In this ceiling fan the motor's outside turns under loose leads. The part keeps the leads off it and stands still. Datum: a shoulder on the fixed shaft, 16.8 mm across; up is plus.

- An M14 thread rises from the shoulder. A coupling with a 20.6 mm end face screws down it and clamps the part.
- Below, turning: a hub to 23.4 mm radius, top at −2.5 mm; beyond it a flat face at −10.5 mm; four screw heads, 9.5 mm wide, at 70 mm radius, tops at −6.2 mm. Keep 2 mm clear.
- Above, fixed: the housing's underside at +9.2 mm. A capacitor hangs from it to −4.8 mm, between 34.5 and 60.9 mm radius. Air slots in the housing start at 64.5 mm radius and must stay open.

Eight leads come in 34 mm from the axis. Damp, warm air; only the leads' weight. 30,000 a year.

Neither a flat dish nor a plain deep one fits: at shoulder height the floor would hit the capacitor, and at the capacitor's depth it would hit the turning hub. So the floor has two levels. The middle lies on the shoulder, 2.5 mm above the hub. Between 26 and 33 mm radius it drops 6.5 mm into a ring-shaped trough, which clears the capacitor by 0.9 mm below and 0.7 mm at its outer corners, and the turning face by 4 mm.

The wall ends at 63.5 mm radius, just inside the air slots, and rises to 0.5 mm below the housing, which then serves as a lid.

The shape is shallow enough for one draw in 0.8 mm galvanised steel. The zinc is there already, so a part that nobody sees needs no coat of its own. A 14.2 mm hole passes the thread.

CAD program (CadQuery, mm):

```python
"""Wiring tray. Stands still between the leads and the turning motor, with the housing as its lid."""

import cadquery as cq

HOUSING_Z = 198
TRAY_Z = 188
SHELL = 0.8
TRAY = [(0, 0, 0), (26, 0, 4), (33, -6.5, 4), (63, -6.5, 3), (63.5, HOUSING_Z - SHELL - 0.5 - TRAY_Z, 0)]
TOP_THREAD = 14


def drawn(outside):
    """A round shell of sheet, with its rim trimmed level."""
    rim_z = outside[-1][1]
    body = (
        cq.Workplane("XZ")
        .polyline([row[:2] for row in outside] + [(0, rim_z)])
        .close()
        .revolve(360, (0, 0), (0, 1))
    )
    for x, _, radius in outside[1:-1]:
        body = body.edges("%CIRCLE").filter(lambda e: abs(e.radius() - x) < 1e-4).fillet(radius)
    return body.faces(">Z").shell(-SHELL)


TRAY_HOLE = TOP_THREAD + 0.2

result = drawn(TRAY).faces("<Z").workplane(origin=(0, 0, 0)).hole(TRAY_HOLE)
```
